Along each long side of a glazed equipment cabinet runs a bottom member, which stands on a steel base plate and carries up to 450 N of frame and glazing. From the middle of its underside, the base plate offers M8 threads on the centreline at ±200 and ±500 mm; corner posts stand at ±575 mm, each with a slot that takes an M8 button head 22.5 mm up; and a 90 × 45 mm centre post stands on top, with two M8 button screws in its foot at ±22.5 mm, whose heads hang below it and are turned with a 5 mm key. On one of the two sides two 8 mm panes with foam tape round their edges, one to the left and one to the right of the post, dip 12.1 mm into the top; the cabinet stands indoors, and 120 members are needed a year.

450 N spread over a member that lies on a plate decides nothing; the joints do. A sawn 45 mm extrusion of 6063-T6, anodised and 1150 mm long, brings most of them in its section. The upper slot takes the panes and the centre post's screw heads, and the core is tapped M8, 20 mm deep, at both ends for the corner posts' screws. The two side faces are closed and stay smooth.

The hold-down screws must not meet the panes. Their heads sit in 20 mm counterbores, 12.5 mm below the top, while pane and tape end at 12.1 mm. Countersunk heads centre themselves there.

Two 7 mm holes run right through at ±22.5 mm. A 5 mm key passes up them from below to tighten the centre post, so the post goes on before the sill is laid on its plate. All cross holes are drilled in one jig.

The model, in FreeCAD:

```python
"""Long sill. Drawn on end: z runs along it from one end, so its middle is at z = 575; x points up, and the origin lies on the core's axis, 22.5 above the underside."""

import FreeCAD as App
import Part
from FreeCAD import Vector

CLEAR = {3: 3.4, 4: 4.5, 5: 5.5, 6: 6.6, 8: 9, 10: 11}
CABINET_L = 1240
PROFILE = 45
INNER_X = CABINET_L / 2 - PROFILE
HALF = PROFILE / 2
SLOT, SLOT_LIP, SLOT_W, SLOT_DEEP, CORE_D, SKIN = 8.3, 4.5, 20, 12.2, 6.8, 2.5  # slot 8 profile
KEY_HOLE = 7
SILL_SINK = 12.5
SILL_SCREWS = (-500, -200, 200, 500)
WIDE_CORES = [(-HALF, 0), (HALF, 0)]


def prism(points, length):
    """An outline in XY, extruded along z."""
    corners = [Vector(x, y, 0) for x, y in points]
    return Part.Face(Part.makePolygon(corners + corners[:1])).extrude(Vector(0, 0, length))


def slot_outline(x, way):
    """A slot's outline. way: 1 or -1, the way along x into the metal."""
    half = [(-1, SLOT / 2), (SLOT_LIP, SLOT / 2), (SLOT_LIP, SLOT_W / 2), (8, SLOT_W / 2), (SLOT_DEEP, 6)]
    return [(x + way * a, -b) for a, b in half] + [(x + way * a, b) for a, b in half[::-1]]


def side_voids(reach):
    """The hollows behind the two closed faces of a profile with a slot in each end."""
    half = [(reach - 16, 7), (reach - 10.5, 12.5), (reach - SKIN, 12.5), (reach - SKIN, HALF - SKIN)]
    void = half + [(-x, y) for x, y in half[::-1]]
    return [void, [(-x, -y) for x, y in void]]


def screw_cutters(z, d, counterbore, countersink):
    """The solids that a sunken screw's hole takes away, from the face at x = HALF down. counterbore: (diameter, depth)."""
    down = Vector(-1, 0, 0)
    r = d / 2
    wide, sunk = counterbore
    rim = sunk - 0.3 * (wide - countersink)  # a sunken countersink lies in the cone that the wider drill leaves
    neck = sunk + countersink / 2 - r
    return [
        Part.makeCylinder(wide / 2, rim, Vector(HALF, 0, z), down),
        Part.makeCone(wide / 2, countersink / 2, sunk - rim, Vector(HALF - rim, 0, z), down),
        Part.makeCone(countersink / 2, r, neck - sunk, Vector(HALF - sunk, 0, z), down),
        Part.makeCylinder(r, PROFILE - neck, Vector(HALF - neck, 0, z), down),
    ]


length = 2 * INNER_X

# The profile
piece = Part.makeBox(PROFILE, PROFILE, length, Vector(-HALF, -HALF, 0))
piece = piece.makeFillet(3, [e for e in piece.Edges if abs(e.BoundBox.ZLength - length) < 0.01])
outlines = [slot_outline(HALF, -1), slot_outline(-HALF, 1)] + side_voids(HALF)
hollows = [prism(outline, length) for outline in outlines]
hollows.append(Part.makeCylinder(CORE_D / 2, length))
piece = piece.cut(hollows)

# Core threads, M8 and 20 deep in each end
holes = [Part.makeCylinder(8 / 2, 20, Vector(0, 0, z)) for z in (0, length - 20)]

# Sunken screws
for x in SILL_SCREWS:
    holes += screw_cutters(INNER_X + x, CLEAR[8], counterbore=(20, SILL_SINK), countersink=18)

# Key holes
for x, _ in WIDE_CORES:
    holes.append(Part.makeCylinder(KEY_HOLE / 2, PROFILE, Vector(HALF, 0, INNER_X + x), Vector(-1, 0, 0)))

result = piece.cut(holes).removeSplitter()
Part.show(result)
```
